A foam guard covers the spike of a combat robot in the pits. Foam alone would be pierced and would not grip, so it needs a hard lining; two a year.

The spike is 12.7 mm in diameter. Its last 24 mm taper to a flat tip of 1 mm, and the tip must touch nothing. The lining's open end lies 60 mm behind the tip. The foam has a hole, 17.5 mm across and 66 mm deep, into which the lining is glued flush; from the middle of its bottom a 2 mm vent runs on through the foam's end.

It should go on by hand, stop firmly in one place, and stay on when the robot is carried with the spike pointing down. Two O-rings of 12.5 mm bore and 1.5 mm cord are in stock for the grip. Trapped air must get out.

The firm stop comes from the spike's cone. The 13 mm bore narrows to 8 mm at a step 45.6 mm deep, and its edge meets the cone where that is 8 mm thick. The tip then stands 2 mm clear of the bottom.

Grip comes from the two O-rings, in grooves 15.2 mm across and 2 mm wide, 5 and 11 mm from the mouth, where the shank is still cylindrical. The room for the cord is 1.25 mm, so it is squeezed by 0.25 mm: enough to hold, and still easy by hand.

It is turned from 6061. The outside stays at 17.46 mm, the size of 11/16 inch bar, which fits the foam's hole and leaves 1.1 mm of wall behind the grooves. The length is 66 mm, with a 4 mm closed end. A 2 mm hole through that end lets the air out; otherwise it would push the guard back off its seat.

CAD program (CadQuery, mm):

```python
"""Guard thimble."""

import cadquery as cq

LEAD_IN = 0.5
SPIKE_D, SPIKE_TIP, SPIKE_POINT, SPIKE_FLAT_D = 12.7, 200, 24, 1
BLOCK_FROM = 140
THIMBLE_D, THIMBLE_L, THIMBLE_BORE, THIMBLE_PILOT, THIMBLE_END = 17.462, 66, 13, 8, 4
THIMBLE_SEAT = SPIKE_TIP - BLOCK_FROM - SPIKE_POINT * (THIMBLE_PILOT - SPIKE_FLAT_D) / (SPIKE_D - SPIKE_FLAT_D)  # where the cone bears
GRIP_GROOVE = (15.2, 2)
GRIP_ZS = (5, 11)
VENT_D = 2  # through the ends of thimble and block, for the air that the spike drives out; kept free of glue


# It seats on the spike's cone, clear of the point, and two O-rings grip the shank
r, hole, pilot, groove, wide = THIMBLE_D / 2, THIMBLE_BORE / 2, THIMBLE_PILOT / 2, GRIP_GROOVE[0] / 2, GRIP_GROOVE[1] / 2
grooves = [corner for z in GRIP_ZS for corner in ((hole, z - wide), (groove, z - wide), (groove, z + wide), (hole, z + wide))]
thimble = (
    cq.Workplane("XZ")
    .polyline([
        (hole + LEAD_IN, 0), (hole, LEAD_IN), *grooves, (hole, THIMBLE_SEAT), (pilot, THIMBLE_SEAT), (pilot, THIMBLE_L - THIMBLE_END),
        (0, THIMBLE_L - THIMBLE_END), (0, THIMBLE_L), (r - 1, THIMBLE_L), (r, THIMBLE_L - 1), (r, 0)])
    .close()
    .revolve(360, (0, 0, 0), (0, 1, 0))
    .faces(">Z")
    .workplane(origin=(0, 0, THIMBLE_L))
    .hole(VENT_D, THIMBLE_END)
)

result = thimble
```
